200 a year: the deck that carries a spraying robot's mist chamber and small electronics. Positions are from the mast's axis, y ahead.

- M8 studs clamp it between posts at (±108, ±80); the full tank's weight passes down these. M4 edge posts: (±234, -30).
- M5 hood posts: (±86, -134), (±86, 0), (±86, 122).
- Below the chamber hang an elbow at (30, 52), reaching to y = 80, and a fitting at (54, 116), both on 28 mm bosses. The chamber must lift out with them.
- 16 mm hose grommet (117, 113); 25 mm cable grommet (150, -90).
- The cover round it is 494 square inside, corners 102, and drops over M4 pegs at (±228, ±90). It stands on the deck there, bears the tower and mast, and is clamped down by the mast's thread.
- Circuit board: centre (166, -2), holes 66 × 110.
- Peroxide sensor (-150, 150), nose 20, M3 58 apart in y. Climate probe (-105, 200), nose 12, M3 28 apart in x. Loudspeaker (150, 150), M3 on 42 square.
- M6 antenna (170, -140); 16 mm socket (190, -82).

Everything here is a position in one plane, so a flat plate does the whole job. It is laser cut from 3.42 mm mild steel, tapped in a jig and powder coated. The tank's weight goes from post to post through the clamped steel, so the plate itself bends only under the chamber and, from the posts out to the pegs 120 mm away, under the clamped cover.

At 490 square with corners of 100 it leaves 2 mm to the cover all round, and closes it from below.

The elbow gets a slot 32 wide with its end centres at (30, 52) and (30, 70), so it reaches to y = 86, and the other fitting a 32 mm hole. Both clear the 28 mm bosses by 2, so the chamber lifts straight out.

The sensors stand on top with their noses through holes of 21 and 13, and so breathe the room's air from below. The loudspeaker has seven 9 mm holes under it. Sensors, loudspeaker and pegs screw into threads in the plate, which saves nuts; the board's standoffs press into 4.2 mm holes.

CAD program (CadQuery, mm):

```python
"""Upper deck."""

import math
import cadquery as cq

EDGE_POST_X, EDGE_POST_Y = 234, -30
DECK_T = 3.42
CLEAR = {3: 3.4, 4: 4.5, 5: 5.5, 6: 6.6, 8: 9}  # clearance holes
DECK_W, DECK_R = 490, 100
POST_X = 108
POST_Y = 80
STANDOFF_HOLE = 4.2
GAS_AT, GAS_HOLES, GAS_NOSE = (-150, 150), (0, 58), 20
PROBE_AT, PROBE_HOLES, PROBE_NOSE = (-105, 200), (28, 0), 12
SPEAKER_AT, SPEAKER_HOLES = (150, 150), (42, 42)
ANTENNA_AT = (170, -140)
PANEL_AT = (190, -82)
PANEL_D = 16
SPRAY_AT = (166, -2)
SPRAY_HOLES = (66, 110)
HARNESS_AT = (150, -90)
HARNESS_D = 25
CHAMBER_Y = (-150, 138)
HOOD_Y = sum(CHAMBER_Y) / 2
DRAIN_AT = (30, 52)
OVERFLOW_AT = (54, 116)
HOSE_HOLE = 16
FITTING_D = 18
TANK_DRAIN_AT, TANK_DRAIN_TURN, TANK_HOSE_RUN = (60, 80), -60, 66
BOSS_D = 28
BLOCK_Y = 90
BLOCK_PEG_X = 228


def grid(at, pitch):
    """The corners of a rectangle of holes about a point; a pitch of 0 gives a pair."""
    return sorted({(at[0] + i * pitch[0] / 2, at[1] + j * pitch[1] / 2) for i in (-1, 1) for j in (-1, 1)})


def around(x, y):
    return grid((0, 0), (2 * x, 2 * y))


POSTS = around(POST_X, POST_Y)
EDGE_POSTS = grid((0, EDGE_POST_Y), (2 * EDGE_POST_X, 0))
SHOULDER_PEGS = around(BLOCK_PEG_X, BLOCK_Y)
TANK_HOSE_AT = (
    TANK_DRAIN_AT[0] - TANK_HOSE_RUN * math.sin(math.radians(TANK_DRAIN_TURN)),
    TANK_DRAIN_AT[1] + TANK_HOSE_RUN * math.cos(math.radians(TANK_DRAIN_TURN)),
)
HOOD_SCREWS = grid((0, HOOD_Y), (172, 256)) + around(86, 0)
SENSOR_SCREWS = grid(GAS_AT, GAS_HOLES) + grid(PROBE_AT, PROBE_HOLES) + grid(SPEAKER_AT, SPEAKER_HOLES)
UPPER_TAPS = {3: SENSOR_SCREWS, 4: SHOULDER_PEGS}

grille = [SPEAKER_AT] + [(SPEAKER_AT[0] + 14 * math.cos(math.radians(a)), SPEAKER_AT[1] + 14 * math.sin(math.radians(a))) for a in range(0, 360, 60)]

# (points, diameter)
holes = [
    (POSTS, CLEAR[8]), (EDGE_POSTS, CLEAR[4]), (HOOD_SCREWS, CLEAR[5]), ([HARNESS_AT], HARNESS_D), ([OVERFLOW_AT], BOSS_D + 4), ([PANEL_AT], PANEL_D + 0.4), ([TANK_HOSE_AT], HOSE_HOLE),
    (grid(SPRAY_AT, SPRAY_HOLES), STANDOFF_HOLE), ([ANTENNA_AT], CLEAR[6]), ([GAS_AT], GAS_NOSE + 1), ([PROBE_AT], PROBE_NOSE + 1), (grille, 9)]
holes += [(points, d) for d, points in UPPER_TAPS.items()]

part = cq.Workplane("XY").rect(DECK_W, DECK_W).extrude(DECK_T).edges("|Z").fillet(DECK_R)

# Lets the chamber lift out with its drain elbow.
elbow_slot = (
    cq.Workplane("XY")
    .center(DRAIN_AT[0], DRAIN_AT[1] + FITTING_D / 2)
    .slot2D(FITTING_D + BOSS_D + 4, BOSS_D + 4, 90)
    .extrude(DECK_T)
)
part = part.cut(elbow_slot)

for points, d in holes:
    part = part.faces(">Z").workplane(origin=(0, 0, 0)).pushPoints(points).hole(d)

result = part
```
